- Core of a floor robot's sweeping roller; links its drive to the bearing at the other end.
- Datum: a fixed stop at the free end, distances along the axis.
- End cap with bearing journal, 0.2 to 13.2: hexagonal hole narrowing from 4.14 to 3.92 mm across flats.
- Rubber roller, 13.2 to 171.0: hexagonal bore of 3.9 mm.
- Drive gear, from 172.9 on: hexagonal socket of about 4.3 mm.
- With the stop removed, the roller must slide out of the gear within 7 mm of travel.
- Bearing centres are 175 mm apart. The roller's tips have 1.0 mm to the chamber.
- Torque 0.05 N m, 0.2 in a jam, which also puts about 10 N sideways at mid-length.
- Wet dust and hair. 60,000 a year.

Stiffness decides the material. A 4 mm hexagon has I = 0.060 × 4⁴ = 15.4 mm⁴. With 10 N in the middle of 175 mm, steel bends 0.38 mm, inside the 1.0 mm of room. Aluminium would bend 1.04 mm and let the roller rub. Stainless 304 also needs no coating in wet dust.

The bar stays hexagonal from end to end: it grips cap and roller by a light press and slips into the gear's looser socket. There are no flats, pins or threads to machine, so it is drawn bar, sawn and tumbled to take off burrs.

The length is 177.5 mm. That leaves 0.2 mm to the stop and puts 4.8 mm into the gear, so the roller comes free well within the allowed 7 mm. In a jam, bending stress is about 66 MPa.

The model, in build123d:

```python
"""Roller shaft, along z. The stop that the brief measures from is at z = -91.2; the gear is toward +z."""

import math
from build123d import *

DRAFT = 0.5


def polar(at, reach, angle):
    return at[0] + reach * math.cos(math.radians(angle)), at[1] + reach * math.sin(math.radians(angle))


ROLLER_HEX = 4
CHAMBER_X = (-87, 81.8)
ROLLER_CASE_X = 84


def outline(points, grow=0.0):
    """A polygon through (x, y) or (x, y, corner radius), grown all round."""
    corners = [(Vector(*p[:2]), p[2] if len(p) > 2 else 0) for p in points]
    if sum(a.cross(b).Z for (a, _), (b, _) in zip(corners, corners[1:] + corners[:1])) < 0:
        corners.reverse()
    runs = []
    for k, (p, r) in enumerate(corners):
        a, b = (p - corners[k - 1][0]).normalized(), (corners[(k + 1) % len(corners)][0] - p).normalized()
        turn = math.atan2(a.cross(b).Z, a.dot(b))
        out = Vector(a.Y + b.Y, -a.X - b.X).normalized()
        p += out * (grow / math.cos(turn / 2))
        r = max(r + grow * math.copysign(1, turn), 0.4) if r else 0
        leg, rise = r * math.tan(abs(turn) / 2), r * (1 / math.cos(turn / 2) - 1)
        runs.append((p - a * leg, p - out * math.copysign(rise, turn), p + b * leg, r))
    edges = []
    for (start, middle, end, r), following in zip(runs, runs[1:] + runs[:1]):
        if r:
            edges.append(Edge.make_three_point_arc(start, middle, end))
        if (following[0] - end).length > 1e-6:
            edges.append(Edge.make_line(end, following[0]))
    return Face(Wire(edges))


def rect(x0, x1, y0, y1, r=0, grow=0.0):
    return outline([(x0, y0, r), (x1, y0, r), (x1, y1, r), (x0, y1, r)], grow)


def tile(w, h, at=(0, 0), r=0, turn=0):
    return Pos(*at) * Rot(0, 0, turn) * rect(-w / 2, w / 2, -h / 2, h / 2, r)


def hexagon(across, at=(0, 0)):
    return outline([polar(at, across / math.sqrt(3), 60 * k) for k in range(6)])


ACROSS = {"z": (Plane.XY, 1), "x": (Plane.YZ, 1), "y": (Plane.XZ, -1)}  # outlines are (x, y), (y, z) and (x, z)


def creases(solid, where, inside=True, least=1):
    """The sharp inside or outside corners, from the least length on, whose middle lies where that says."""
    sides, found = {}, []
    for face in solid.faces():
        for edge in face.edges():
            sides.setdefault(edge, []).append(face)
    for edge, faces in sides.items():
        if edge.length > least and where(at := edge @ 0.5):
            a, b = faces[0].normal_at(at), faces[-1].normal_at(at)
            if a.dot(b) < 0.85 and solid.solid().is_inside(at + (a - b) * 0.02) == inside:
                found.append(edge)
    return found


def level(z):
    return lambda p: abs(p.Z - z) < 0.01


def rounded(solid, r, where, inside=False):
    return solid.solid().fillet(r, creases(solid, where, inside, 0))


def flared(wall, plate, r):
    """A wall with the fillet that joins it to a plate."""
    return (rounded(wall + plate, r, lambda p: plate.distance_to(p) < 0.01, True) - plate + wall).solid()


def prisms(outlines, start, end, lean=DRAFT, axis="z", edge=0, root=None):
    """Outlines, drawn at start and extruded to end; the sides lean in on the way. edge: a radius round the end; root: the face that they rise from, and the fillet there."""
    plane, sign = ACROSS[axis]
    way, solids = Vector(0, 0, sign * (end - start)), []
    for face in [f for o in (outlines if isinstance(outlines, list) else [outlines]) for f in o.faces()]:
        solid = Solid.extrude(face, way)
        if lean:
            sides = [f for f in solid.faces() if f.bounding_box(optimal=False).size.Z > way.length / 2]
            solid = solid.draft(sides, Plane((0, 0, 0), z_dir=way), lean)
        if edge:
            solid = rounded(solid, edge, level(way.Z))
        if root:
            solid = flared(solid, Solid.extrude(tile(900, 900), (0, 0, sign * (root[0] - start))), root[1])
        solids.append(plane.location * Pos(0, 0, sign * start) * solid)
    return solids


def pad(*words, **more):
    add(prisms(*words, **more))


with BuildPart() as shaft:
    pad(hexagon(ROLLER_HEX), CHAMBER_X[0] - 4, ROLLER_CASE_X + 2.5, 0)

result = shaft.part
```
